An operator drops a tray of parts onto a machine table many times a day. Two dowels locate the tray; a guide at each of its corners should bring it onto them without searching.
- Tray: 266 x 208 x 25 mm laminate, corners rounded to 4 mm.
- Dowels: 5 mm, standing 4 mm above the table, with ends tapered by 0.5 mm a side. The tray has a 5.05 hole for one, and for the other a slot 5.05 wide that points at the hole.
- The table is an 8 mm aluminium plate that can be drilled and tapped. It reaches 24 mm past the tray at the sides, and 18 mm at front and rear.
- The guides mustn't stand above the tray, since a dispensing needle passes over it, nor fight the dowels.
- Glue drips; knocks by hand.
- Four to a machine, 1600 a year, all alike.

An L round the corner guides the tray in both directions with a single piece. Its arms are 16 wide, and with 0.3 mm of play to the tray they stay on the table where it reaches only 18 mm past.

The play is chosen from the dowels. A tray that is 0.3 mm off both ways is 0.42 mm off in all, still within their 0.5 mm taper. Once seated, the dowels alone locate it.

The screws don't set this play: their 4.5 mm holes let a block shift by 0.25 mm. With the blocks shifted outward along the diagonal, a tray could be 0.42 + 0.25 = 0.67 mm off in all, and land on top of the dowels. So at assembly a tray is seated on the dowels, 0.3 mm shims go between it and both arms of each block, and only then are the screws tightened.

At 15 mm high, the block catches the tray well before it meets the 4 mm dowels, and stays 10 mm below its top. A 1 mm bevel round the upper edge leads the tray in. The inner corner has a 3.5 mm radius, which a cutter leaves anyway and which the tray's corner clears.

I mill it from phenolic laminate, the tray's own material, so neither scores the other. Two M4 screws, with heads sunk below the top, keep it from turning.

The model, in build123d:

```python
"""Corner block. Its bevel leads the fixture down onto the two dowels."""

from build123d import *

CLEAR = {3: 3.4, 4: 4.5, 5: 5.5, 6: 6.6}  # ISO 273 clearance holes
CAP_HEAD = {3: 5.5, 4: 7, 5: 8.5, 6: 10}  # ISO 4762
NEST_R = 3.5
CORNER_ARM = 16
CORNER_L = 32
CORNER_H = 15
CORNER_BEVEL = 1
CORNER_SCREWS = [(CORNER_ARM / 2, -CORNER_ARM / 2), (-CORNER_ARM / 2, CORNER_ARM / 2)]
UP = (0, 0, 1)
HIGH = (Align.CENTER, Align.CENTER, Align.MAX)


def at(point, way=UP):
    """A place whose z axis points the given way."""
    return Location(Plane(origin=point, z_dir=way))


def on(z, points):
    return [(x, y, z) for x, y in points]


def holes(points, way, d, depth):
    """Round holes into a face that looks the given way."""
    with Locations(*[at(p, way) for p in points]):
        Cylinder(d / 2, depth, align=HIGH, mode=Mode.SUBTRACT)


def counterbored(points, way, d, depth, sink):
    holes(points, way, CLEAR[d], depth)
    holes(points, way, CAP_HEAD[d] + 0.5, sink)


def rect(u, v, mode=Mode.ADD):
    with Locations((sum(u) / 2, sum(v) / 2)):
        Rectangle(abs(u[1] - u[0]), abs(v[1] - v[0]), mode=mode)


with BuildPart() as part:
    with BuildSketch() as outline:
        rect((CORNER_ARM - CORNER_L, CORNER_ARM), (CORNER_ARM - CORNER_L, CORNER_ARM))
        rect((-CORNER_L, 0), (-CORNER_L, 0), Mode.SUBTRACT)
        fillet(outline.vertices().sort_by_distance((0, 0, 0))[1:], 1.5)
        fillet(outline.vertices().sort_by_distance((0, 0, 0))[0], NEST_R)
    extrude(amount=CORNER_H)
    chamfer(part.edges().group_by(Axis.Z)[-1], CORNER_BEVEL)
    counterbored(on(CORNER_H, CORNER_SCREWS), UP, 4, CORNER_H, 5.5)

result = part.part
```
